Everything on a palletizing cell's base stands on this piece: 1,300 × 500 mm, on two tubes 180 mm wide with a 140 mm gap between them. Positions are from the front edge, then from the centreline.

- Tubes: M6 at 125, 425, 645, 905, 1,245; ±160.
- Robot pillar: M10 on a 250 mm square about 537; 0. Moment 430 N m. Its gearmotor hangs through, from 492 to 742 mm, 90 mm wide.
- Cabinet: M8 on 200 × 130 about 148; −21. Controller: M8 on 488 × 180 about 945; 0. Leads rise at 148; 0 and 945; 0, through 112 × 36 mm.
- Profile posts, M8 in their ends: 27.5 and 322.5; +120, then 322.5; −117.5. Mast: 1,227.5 and 1,272.5; 0.
- Earth, M6 underneath: 265; −48.

Forty a year.

The pillar decides the thickness. With the arm along a diagonal of the screw square, its moment puts 430 / 0.354 = 1.2 kN on one M10 screw, and 12 mm of S235 gives eight turns of thread. So pillar, cabinet and controller all screw straight into the plate, with no nuts: ten of these twelve screws stand over the tubes, where a nut could not be reached.

The outline and openings are laser-cut. The gearmotor's window is 290 × 100 mm, with 5 mm clear in front and on both sides and 35 mm behind, where the motor's lead comes out. The two lead slots are 122 × 46 mm.

The profile posts stand above the tubes and are screwed from below. Their heads are countersunk in the underside, so that the plate still lies flat on the tubes. The M6 screws into the tubes are countersunk from above, because cabinet and controller are slid in over them from the side.

People reach over the edges, so they are broken by 0.4 mm and the corners rounded to 15 mm. The finish is powder coating. All threads are masked for it, and so is a 16 mm spot round the earth thread underneath, because the earth lug must lie on bare steel.

The part in CadQuery (millimetres):

```python
"""Deck. z = 0 on its top; the front edge lies at x = -5, the centreline at y = 280."""

import cadquery as cq

ARM_X, ARM_Y = 532, 280                     # axis of pillar and base joint
BASE, BASE_X = (1300, 500), -5
FORK_TUBE, DECK = (180, 80, 5), 12
EDGE_BREAK = 0.4                            # on the cut edges of what is too large or too heavy to be tumbled
DECK_SCREWS_X = (120, 420, 640, 900, 1240)
PILLAR_FOOT_HOLES = 125
GEARBOX = (90, 80)
SERVO = (60, 160)
PROFILE = 45
FRAME_X = (22.5, 317.5)
FRAME_Y = (162.5, 400)
MAST_X = 1245
CABINET_AT = (143, 259)
CONTROLLER, CONTROLLER_X = (460, 254, 449), 940
CLEAR = {3: 3.4, 4: 4.5, 5: 5.5, 6: 6.6, 8: 9, 10: 11}
SINK = 0.25


def both(v):
    return (-v, v)


def sunk(d):
    """Diameters of hole and countersink, and the angle, for that screw."""
    return CLEAR[d], 2 * (1.12 * d + SINK), 90


def rounded_plate(x, y, w, h, corner):
    """A rectangle with round corners, as thick as the deck."""
    return (
        cq.Workplane("XY")
        .box(w, h, DECK, centered=(True, True, False))
        .edges("|Z")
        .fillet(corner)
        .translate((x, y, -DECK))
    )


FORK_Y = (BASE[1] - FORK_TUBE[0]) / 2
CABINET_SCREWS = [(x, y) for x in both(100) for y in both(65)]
CONTROLLER_SCREWS = [(x, y) for x in both(CONTROLLER[0] / 2 + 14) for y in both(90)]
FRAME_POSTS = [(FRAME_X[0], FRAME_Y[1]), (FRAME_X[1], FRAME_Y[1]), (FRAME_X[1], FRAME_Y[0])]
ENTRY, ENTRY_Y, DECK_EARTH = (112, 36), 21, (260, 232)     # the cut-out of a 24-pole connector
CABLE_SLOTS = [(x, y, ENTRY[0] + 10, ENTRY[1] + 10) for x, y in ((CABINET_AT[0], CABINET_AT[1] + ENTRY_Y), (CONTROLLER_X, ARM_Y))]

motor = (ARM_X + SERVO[1] / 2 + 15, ARM_Y, GEARBOX[0] + SERVO[1] + 40, GEARBOX[0] + 10)

deck = rounded_plate(BASE_X + BASE[0] / 2, ARM_Y, *BASE, 15)
for opening in (motor, *CABLE_SLOTS):
    deck = deck.cut(rounded_plate(*opening, 6))
deck = deck.faces("<Z or >Z").edges().chamfer(EDGE_BREAK)

tubes = [(x, ARM_Y + y) for x in DECK_SCREWS_X for y in both(FORK_Y)]
pillar = [(ARM_X + x, ARM_Y + y) for x in both(PILLAR_FOOT_HOLES) for y in both(PILLAR_FOOT_HOLES)]
boxes = [(CABINET_AT[0] + u, CABINET_AT[1] + v) for u, v in CABINET_SCREWS]
boxes += [(CONTROLLER_X + u, ARM_Y + v) for u, v in CONTROLLER_SCREWS]
posts = FRAME_POSTS + [(MAST_X + x, ARM_Y) for x in both(PROFILE / 2)]

# from the top
deck = deck.faces(">Z").workplane(origin=(0, 0, 0)).pushPoints(tubes).cskHole(*sunk(6))
deck = deck.faces(">Z").workplane(origin=(0, 0, 0)).pushPoints(pillar).hole(10)
deck = deck.faces(">Z").workplane(origin=(0, 0, 0)).pushPoints(boxes).hole(8)
deck = deck.faces(">Z").workplane(origin=(0, 0, 0)).pushPoints([DECK_EARTH]).hole(6)

# from below, where y runs the other way
underside = cq.Plane(origin=(0, 0, -DECK), xDir=(1, 0, 0), normal=(0, 0, -1))
result = (
    deck.copyWorkplane(cq.Workplane(underside))
    .pushPoints([(x, -y) for x, y in posts])
    .cskHole(*sunk(8))
)
```
